- A blank on which the owner can put the dog's name, on the front gable of a wooden dog house.
- It sits on one horizontal cedar wall board, whose grain runs level. The flat part of that board's face is 69 mm high.
- The roof leaves at least 170 mm of width there.
- A screw eye stands on the gable, its lowest point 80 mm above the flat part's lower edge.
- From the eye, on the gable's centreline, a chain with links 10 mm wide runs down and outward to the flap over the door.
- It carries no load, but stands in sun and rain, and the board behind it swells and shrinks.
- 3,000 a year, at next to no cost.

The plaque stays on one board, because a piece that bridged two would be pulled by both as they move. At 48 mm high it fits the 69 mm flat with room to place it by eye, and it stays below the screw eye. The 70 mm width gives space for a short name. Centred under the eye, the plaque has the chain in front of it: the links don't touch it, but from straight ahead they hide up to 10 mm of the name's middle. Glued with its middle 45 mm to one side, it is clear of them and reaches 80 mm out, where the roof leaves 85 mm.

It is cedar, with the grain along its length. Glued on level, it swells in the same direction and by the same amount as the board, so the glue line is hardly strained. A thickness of 4 mm stands out as a separate plate and can be sawn from thin strip. The face is left plain for the owner's lettering.

CAD program (FreeCAD, mm):

```python
"""Plaque."""

import FreeCAD as App
import Part
from FreeCAD import Vector

PLAQUE_W = 70
PLAQUE_H = 48
PLAQUE_T = 4

result = Part.makeBox(
    PLAQUE_W, PLAQUE_H, PLAQUE_T, Vector(-PLAQUE_W / 2, -PLAQUE_H / 2, -PLAQUE_T)
)
Part.show(result)
```
